A survey drone carries two battery packs side by side in its nose. This frame stands across the fuselage just ahead of them, stops them sliding forward and supports the thin skin. 150 are needed a year.

Datum: the fuselage axis in the frame's middle plane, y to the left, z up.

- Skin: inside it is an oval about 199 mm wide, reaching 95 above the axis and 56 below; it needs support all round.
- Packs: 2.55 kg each, 75 wide and 80 high, edges rounded 4 mm, centred at y = ±38, undersides at z = −25.5.
- Load: 250 N forward from both packs together.
- Two side webs, 3 mm thick, at y = ±84, each ending in 20 mm high tabs centred at z = −8 and 22.
- A 3 mm battery tray butts against the rear face at z = −27 and is held there.
- Two 3 mm air hoses pass at y = −7 and −17, z = −41.
- Dry cabin, −10 to 45 °C.

The load is small and spread out, so the frame can have large openings. I laser-cut it from 3 mm birch ply, which bonds well and needs no tool.

Ahead of each pack I open a 56 × 60 mm window centred on the pack's face. That leaves a border about 9.5 mm wide under the pack's edges. With the rounded edges taken off, some 1,630 mm² still bears, so 125 N presses at less than 0.1 MPa.

A 20 mm strip stays between these windows and the hose slot below, and the tray is glued to it. The hose slot is 56 × 12 mm, so both hoses pass without rubbing. An 84 × 28 mm slot near the top only saves weight.

The web tabs enter slots of 20.2 × 3.2 mm. They set the frame square before the glue goes on. At the front face the outline stops a 0.12 mm glue line short of the skin. The skin widens towards the rear, so at the rear face the gap grows to about 1.5 mm at the sides; thickened epoxy fills it.

CAD program (CadQuery, mm):

```python
"""Front bulkhead. The batteries' front stop. Drawn flat: x is the brief's y (left), y is its z (up), and z points forward."""

import math
import cadquery as cq

SIDES = {1: "Left", -1: "Right"}
GLUE = 0.12  # glue line between a skin and what it covers
PLY = 3
TAB, TAB_PLAY = 20, 0.2
NOSE = 672
NOSE_ROUND = 220
HULL_WALL = 1
HULL = (  # x, half width, height above and depth below the chord plane, size of the blend into the wing
    (-920, 17, 21, 16, 1),
    (-862, 36, 44, 34, 1),
    (-820, 52, 64, 51, 1),
    (-680, 70, 84, 73, 1),
    (-500, 89, 99, 92, 4),
    (-300, 116, 108, 105, 78),
    (-50, 145, 124, 111, 90),
    (200, 158, 131, 100, 90),
    (410, 136, 124, 78, 95),
    (680, 110, 108, 62, 25),
)
FRONT_X = 572.5
WEB_Y = 84
WEB_END_TABS = (-8, 22)
ROOT = 250
WING_FRONT, WING_BACK = 327, -188  # leading and trailing edge at the root
FRONT_SWEEP, BACK_SWEEP = 0.32, 0.05
CREST = 0.3  # thickest place of every aerofoil, as a part of its chord
WING_HIGH = {1: 0.08, -1: 0.04}  # upper and lower side, as parts of the chord


def faired(rows, x):
    """A table's values at x, on curves that pass through its rows and never overshoot them."""
    k = min(max(sum(row[0] < x for row in rows) - 1, 0), len(rows) - 2)
    step = rows[k + 1][0] - rows[k][0]
    t, values = min(max((x - rows[k][0]) / step, 0), 1), []
    for i in range(1, len(rows[0])):
        rate = [(rows[j + 1][i] - rows[j][i]) / (rows[j + 1][0] - rows[j][0]) for j in (max(k - 1, 0), k, min(k + 1, len(rows) - 2))]
        p, q = (2 * a * b / (a + b) if a * b > 0 else 0 for a, b in zip(rate, rate[1:]))
        values.append((1 - t) ** 2 * ((1 + 2 * t) * rows[k][i] + t * step * p) + t * t * ((3 - 2 * t) * rows[k + 1][i] + (t - 1) * step * q))
    return values


def crossing(f, inside, outside):
    """Where f rises through 0 between two places."""
    for _ in range(26):
        middle = (inside + outside) / 2
        inside, outside = (middle, outside) if f(middle) < 0 else (inside, middle)
    return inside


def blend(a, b, size):
    """The smaller of two distances, with a fillet of that size where they meet."""
    return min(a, b) - max(size - abs(a - b), 0) ** 2 / (4 * size)


def wing_edges(y):
    return WING_FRONT - FRONT_SWEEP * (y - ROOT), WING_BACK - BACK_SWEEP * (y - ROOT)


def foil_shape(part):
    """An aerofoil at that part of its chord: how far into the elliptic nose, and how far down the tapering back."""
    u = max(part - CREST, 0) / (1 - CREST)
    return max(1 - part / CREST, 0), u * u * (1.5 - 0.5 * u) if u < 1 else 1.5 * u - 0.5


def wing_measure(x, y, z, side):
    """Below 0 inside a straight-tapered panel."""
    front, back = wing_edges(y)
    nose, drop = foil_shape((front - x) / (front - back))
    return (math.hypot(z / (WING_HIGH[side] * (front - back)), nose) - 1 + drop) * WING_HIGH[1] * (front - back)


def hull_measure(x, y, z, side):
    """Below 0 inside the fuselage: elliptic sections with an elliptic nose, blended into the wing, which is rounded off beyond the root."""
    half, above, below, size = faired(HULL, x)
    body = (math.hypot(y / half, z / (above if side > 0 else below), max(x - NOSE + NOSE_ROUND, 0) / NOSE_ROUND) - 1) * half
    return blend(body, -blend(-wing_measure(x, y, z, side), (ROOT + 50 - y) / 2, 14), size)


def depth_in(measure, x, y, z, side, inset):
    """Below 0 where the point lies more than inset under the surface; y and z count from the middle."""
    m = measure(x, y, z, side)
    rise = math.hypot(measure(x + 0.01, y, z, side) - m, measure(x, y + 0.01, z, side) - m, measure(x, y, z + 0.01, side) - m) / 0.01
    return m + inset * rise


def under(measure, point, inset):
    x, y, z = point
    return depth_in(measure, x, abs(y), abs(z), 1 if z >= 0 else -1, inset)


def bulkhead_lines(x, thickness=PLY, blunt=2, count=48, reach=400):
    """The upper and lower line of a bulkhead at x, a glue line clear of the skin on both its faces."""

    def clear(u, v):
        return max(under(hull_measure, (x + w, u, v), HULL_WALL + GLUE) for w in (-thickness / 2, thickness / 2))

    low, high = (way * crossing(lambda u: max(clear(way * u, blunt), clear(way * u, -blunt)), 0, reach) for way in (-1, 1))
    places = [low + (high - low) * (1 - math.cos(k * math.pi / count)) / 2 for k in range(count + 1)]
    return [[(u, side * crossing(lambda v: clear(u, side * v), 0, 200)) for u in places] for side in (1, -1)]


upper, lower = bulkhead_lines(FRONT_X)
steps = list(range(len(upper)))

windows = (
    cq.Workplane("XY")
    .pushPoints([(s * 38, 15) for s in SIDES])
    .box(56, 60, 2 * PLY)
    .edges("|Z")
    .fillet(14)
)
long_holes = (
    cq.Workplane("XY")
    .moveTo(0, 70)
    .slot2D(84, 28)
    .moveTo(0, -41)
    .slot2D(56, 12)
    .extrude(PLY, both=True)
)
# slots for the webs' tabs
slots = (
    cq.Workplane("XY")
    .pushPoints([(s * WEB_Y, z) for s in SIDES for z in WEB_END_TABS])
    .rect(PLY + TAB_PLAY, TAB + TAB_PLAY)
    .extrude(PLY, both=True)
)

result = (
    cq.Workplane("XY")
    .spline(upper, parameters=steps)
    .lineTo(*lower[-1])
    .spline(lower[::-1], parameters=steps)
    .close()
    .extrude(PLY / 2, both=True)
    .cut(windows)
    .cut(long_holes)
    .cut(slots)
)
```
